Six brass levers, each 0.8 mm thick, are stacked in a padlock at a pitch of 1.25 mm. Each needs a still partition behind it, so that it doesn't drag its neighbour and its wire spring stays in its own layer.

Positions are from the body's centre, y up. Two fixed 2.5 mm pins pass through the stack at (−11.5, 0.5) and (−7.7, 8). The springs loop round the first and end under the second, no further right than x = −4.7. A stump, 2 mm high, slides along y = 0.5; its middle moves from x = −0.5 to 3.0. It is 1.4 mm wide, but 2.8 at the rearmost partition. The key sweeps a 6.87 mm radius about (0, −9.5). A fixed plate begins at x = 6.5, and a shackle leg ends at y = 12 above the first pin.

There is no load beyond light rubbing. It can get damp. 1,800,000 a year.

The pitch leaves 0.45 mm beside each lever, so the partition is 0.4 mm sheet. Stainless 430 needs no plating, which would use up some of that gap. A compound die pierces and blanks it in one stroke and leaves it flat, as a thin partition between moving levers must be.

Two 2.65 mm holes on the pins keep it from turning. The window for the stump is 6.8 × 2.5 mm. That is the wide stump's 2.8 mm plus 3.5 of travel, with 0.25 to spare on every side, so one shape serves all six places.

The lower edge is at y = −2.2, 0.4 mm above the key's sweep. The right edge at x = 6 stays 0.5 from the fixed plate, and the top at 10.5 stays below the leg. The upper part covers the springs' ends. Corners are rounded to 1.5 mm.

The part in FreeCAD (millimetres):

```python
"""Spacer. Stands still on both long pins. It keeps each lever clear of its neighbour's step, and each spring in its layer."""

import FreeCAD as App
import Part
from FreeCAD import Vector

SPACER_T = 0.4
PIN_D = 2.5
PIN_PLAY = 0.15
THROW = 3.5
STUMP_X = -0.5
STUMP_Y = 0.5
STUMP_MID = (STUMP_X + THROW / 2, STUMP_Y)
LEVER_PIN = (-11.5, STUMP_Y)
SPRING_PIN = (-7.7, 8)
SLOT_PLAY = 0.25
STUMP_H = 2
STUMP_SEAT_R = 0.4
EARS_W = 2.8


def upright_edges(shape):
    return [e for e in shape.Edges if abs(e.tangentAt(e.FirstParameter).z) > 0.9]


corners = [(-14.5, -2.2), (6, -2.2), (6, 4.5), (-6, 10.5), (-9.5, 10.5), (-14.5, 3)]
points = [Vector(x, y, 0) for x, y in corners]
outline = Part.Face(Part.makePolygon(points + points[:1])).extrude(Vector(0, 0, SPACER_T))
outline = outline.makeFillet(1.5, upright_edges(outline))

pins = [
    Part.makeCylinder((PIN_D + PIN_PLAY) / 2, SPACER_T, Vector(x, y, 0))
    for x, y in (LEVER_PIN, SPRING_PIN)
]

slot_l = THROW + EARS_W + 2 * SLOT_PLAY
slot_w = STUMP_H + 2 * SLOT_PLAY
slot = Part.makeBox(
    slot_l,
    slot_w,
    SPACER_T,
    Vector(STUMP_MID[0] - slot_l / 2, STUMP_MID[1] - slot_w / 2, 0),
)
slot = slot.makeFillet(STUMP_SEAT_R, upright_edges(slot))

spacer = outline.cut(pins).cut(slot)

result = spacer
Part.show(result)
```
